- Holds a rope eye upright on the plastic float of a moored buoy.
- Datum: the ledge face on the eye's side. The ledge is polyethylene, 13 thick, with a hole of 9.1.
- Eye bolt: M6, with a collar 9 across whose underside is 39 above the datum. The eye's middle is at 57.5.
- On the ledge's far side: a steel washer 18 across and a nut at 3 N m, which pulls 2.5 kN.
- The rope pulls 94 N across the eye, in any direction and with every wave. A lift pulls 500 N along the bolt.
- The ledge must not be crushed by the nut.
- Always wet, -10 to 50 °C.
- 320 a year.

The side pull sets the size. The sleeve is 9 across to match the collar, with a 6.2 bore for the bolt. Its section modulus is 55.5 mm³, and the lever from the eye to the flange's top is 55.5, so 94 N gives 94 MPa. The nut adds 2,500 / 33.4 = 75 MPa. Stainless 316 bears at least 220, and it stands the water.

The sleeve runs in one piece through the ledge and up to the collar, 52 long. Washer, sleeve and collar therefore clamp steel on steel, and the ledge is not squeezed. It also keeps bending off the bolt's thread.

A flange 16 across and 2 thick rests on the ledge. Waves load the corner above it again and again, so it has a blend of 2.5. All of it is round, so it is turned from bar.

The model, in CadQuery:

```python
"""Eye sleeve. It runs in one piece through the ledge and up to the eye, so that a mooring line bends no thread.

z = 0 is the middle of the ledge, 6.5 below the brief's datum, and the eye is toward +z."""

import cadquery as cq

LEDGE = 6.5  # half the ledge's thickness
EYE_SHOULDER = 45.5
SLEEVE_D, SLEEVE_FLANGE_D, SLEEVE_FLANGE, SLEEVE_BLEND = 9, 16, 2, 2.5
SLEEVE_BORE, SLEEVE_EDGE = 6.2, 0.3

r, bore, flange, top, edge = SLEEVE_D / 2, SLEEVE_BORE / 2, SLEEVE_FLANGE_D / 2, LEDGE + SLEEVE_FLANGE, SLEEVE_EDGE
sleeve = (
    cq.Workplane("XZ")
    .moveTo(bore, -LEDGE)
    .lineTo(r - edge, -LEDGE)
    .lineTo(r, edge - LEDGE)
    .lineTo(r, LEDGE)
    .lineTo(flange, LEDGE)
    .lineTo(flange, top - edge)
    .lineTo(flange - edge, top)
    .lineTo(r + SLEEVE_BLEND, top)
    .tangentArcPoint((r, top + SLEEVE_BLEND), relative=False)
    .lineTo(r, EYE_SHOULDER - edge)
    .lineTo(r - edge, EYE_SHOULDER)
    .lineTo(bore, EYE_SHOULDER)
    .close()
    .revolve(360, (0, 0, 0), (0, 1, 0))
)

result = sleeve
```
